This is the front bumper of a 66 kg floor robot that drives at 0.8 m/s. It must slide back 8 mm when touched, so that switches behind it stop the drive.

Datum: foremost point of the robot's outline, centreline, floor.

- Outline to follow: 500 mm wide, front bowed to 520 mm radius, corners 72 mm.
- Side skirts continue it from 107 mm back and take a hard hit (21 J) once the travel is used up.
- Two slide pins, 8 mm with M6 ends, at ±108 mm, 72 mm high. Their fixed brackets start 50 mm back. A spring, 12 mm across and 18 mm long at rest, sits on each pin ahead of its bracket.
- Two foam switch pads, 24 × 11 mm, sit inside at ±45 mm, 94 mm high.
- The base plate's edge is 13 mm inside the outline, from 100 to 104 mm high.
- Fixed trim begins 117 mm above the floor; keep 25 mm of ground clearance.
- 2,000 a year.

A curved shell with built-in bosses suits injection moulding at this volume, and ABS takes knocks. The wall is 3 mm.

The shell ends 99 mm back, so 8 mm of travel closes the gap to the side skirts and a hard hit goes into them, not into the pins. At that point the corner has not yet become a straight flank. The outline still opens about 8° toward the rear, and the core draws out that way.

The base plate sets the limit inside. Where the upper edge slopes in, wall and slope take 4.5 mm of the 13, and the travel takes 8, which leaves 0.5 mm.

Two 13 mm bosses end 32 mm back, which gives each spring its 18 mm and a full seat. They hold brass M6 inserts for the pins. The usual hot-set M6 insert wants a hole of 8 mm, and a 7 mm core would be 1 mm too tight for it, so the cores are 8 mm; that leaves 2.5 mm of boss round them. The bumper stands from 27 to 116 mm above the floor, with bevelled edges and a shallow flute.

The model, in CadQuery:

```python
"""Bumper. x runs rearward from the robot's middle, so the foremost point lies at x = -290; y = 0 is the centreline and z = 0 the floor."""

import math
import cadquery as cq

LENGTH, WIDTH, HEIGHT = 580, 500, 600
CORNER_R, BOW_R = 72, 520
WALL = 3
SKIRT_Z0, SKIRT_Z1, BAND_Z0, BAND_Z1 = 27, 116, 39, 101
SKIRT_ROWS = [(SKIRT_Z0, 8), (BAND_Z0, 0), (BAND_Z1, 0), (SKIRT_Z1, 7)]
FLUTE_Z0 = 64
FLUTE_Z1 = 72
FLUTE_DEEP = 0.6
FLUTE_SHORT = 10
BUMPER_END = -191
BUMPER_TAB_W = 32
BUMPER_PIN_Y = 108
BUMPER_PIN_Z = 72
BUMPER_BOSS_X = -258


def tan(degrees):
    return math.tan(math.radians(degrees))


def plan(z, nose, half, r, bow):
    """A level outline with a bowed nose and round corners; it ends square at the robot's middle."""
    swing = math.degrees(math.asin((half - r) / (bow - r)))
    centre_x = nose + bow - (bow - r) * math.cos(math.radians(swing))

    def corner(side, angle):
        return (centre_x - r * math.cos(math.radians(angle)), side * (half - r + r * math.sin(math.radians(angle))))

    return (
        cq.Workplane("XY", origin=(0, 0, z))
        .moveTo(0, -half)
        .lineTo(centre_x, -half)
        .threePointArc(corner(-1, 55), corner(-1, swing))
        .threePointArc((nose, 0), corner(1, swing))
        .threePointArc(corner(1, 55), (centre_x, half))
        .lineTo(0, half)
        .close()
        .val()
    )


def ring(rows, wall=0.0, past=0.0):
    """A solid on the skirt's plan through rows of (z, inset), less a wall; it runs straight on past both ends."""
    lean = [abs(b[1] - a[1]) / (b[0] - a[0]) for a, b in zip(rows, rows[1:])]
    rows = [(z, d + wall * math.hypot(1, (p + q) / 2)) for (z, d), p, q in zip(rows, lean[:1] + lean, lean + lean[-1:])]
    if past:
        rows = [(rows[0][0] - past, rows[0][1]), *rows, (rows[-1][0] + past, rows[-1][1])]
    wires = [plan(z, d - LENGTH / 2, WIDTH / 2 - d, CORNER_R - d, BOW_R - d) for z, d in rows]
    return cq.Workplane(obj=cq.Solid.makeLoft(wires, True))


def rod(start, way, d, length, taper):
    """A cone that narrows by the taper (degrees a side), from a point along a direction."""
    return cq.Workplane(obj=cq.Solid.makeCone(d / 2, d / 2 - length * tan(taper), length, cq.Vector(*start), cq.Vector(*way)))


def funnel(plane, *levels):
    """A solid through rounded rectangles (height, length, width, radius) that are centred on a plane's normal."""
    sketches = [
        cq.Sketch().rect(l, w).vertices().fillet(r).reset().moved(cq.Location(cq.Vector(0, 0, h)))
        for h, l, w, r in levels
    ]
    return cq.Workplane(plane).placeSketch(*sketches).loft(ruled=True)


def facing_front(x, y, z):
    return cq.Plane(origin=(x, y, z), xDir=(0, -1, 0), normal=(-1, 0, 0))


def screw_boss(top, way, length, reach, d, pilot):
    """A drafted, cored boss that runs from its top face into the wall; reach is the room that it may fill."""
    core = rod(top, way, pilot + 0.1, length, 0.6).intersect(reach[1])
    return rod(top, way, d, length, -0.7).intersect(reach[0]).cut(core)


def skirt_body(wall=0.0, past=0.0):
    return ring(SKIRT_ROWS, wall, past)


def flute(x0, x1):
    """It runs round the skirts at half height, and ends short of the seams at x0 and x1."""
    z0, z1, slope = FLUTE_Z0, FLUTE_Z1, 2.5
    floor = ring([(z0 - 1, -1 / slope), (z0 + slope * FLUTE_DEEP, FLUTE_DEEP), (z1 - slope * FLUTE_DEEP, FLUTE_DEEP), (z1 + 1, -1 / slope)])
    a, b, r = x0 + FLUTE_SHORT, x1 - FLUTE_SHORT, (z1 - z0) / 2
    return (
        cq.Workplane("XY")
        .box(b - a, 2 * WIDTH, z1 - z0 + 1)
        .edges("|Y")
        .fillet(r)
        .translate(((a + b) / 2, 0, (z0 + z1) / 2))
        .cut(floor)
    )


def bumper_tab(wall=0.0):
    return funnel(
        facing_front(-LENGTH / 2 + wall + 0.3, 0, (SKIRT_Z0 + BAND_Z0) / 2 + 3),
        (-16, BUMPER_TAB_W + 1 - 2 * wall, 18 - 2 * wall, 1),
        (0, BUMPER_TAB_W - 2 * wall, 17.4 - 2 * wall, 1),
    )


front = (
    cq.Workplane("XY")
    .box(LENGTH + BUMPER_END, 2 * WIDTH, HEIGHT, centered=(False, True, False))
    .translate((-LENGTH, 0, 0))
)

bumper = (
    skirt_body()
    .union(bumper_tab())
    .cut(skirt_body(WALL, 5))
    .cut(bumper_tab(WALL))
    .intersect(front)
    .cut(flute(-LENGTH, BUMPER_END))
)
for side in (-1, 1):  # bosses for the brass inserts of the two slide pins
    bumper = bumper.union(
        screw_boss((BUMPER_BOSS_X, side * BUMPER_PIN_Y, BUMPER_PIN_Z), (-1, 0, 0), 30, (skirt_body(1.5), skirt_body(WALL + 0.5)), 13, 8)
    )

result = bumper
```
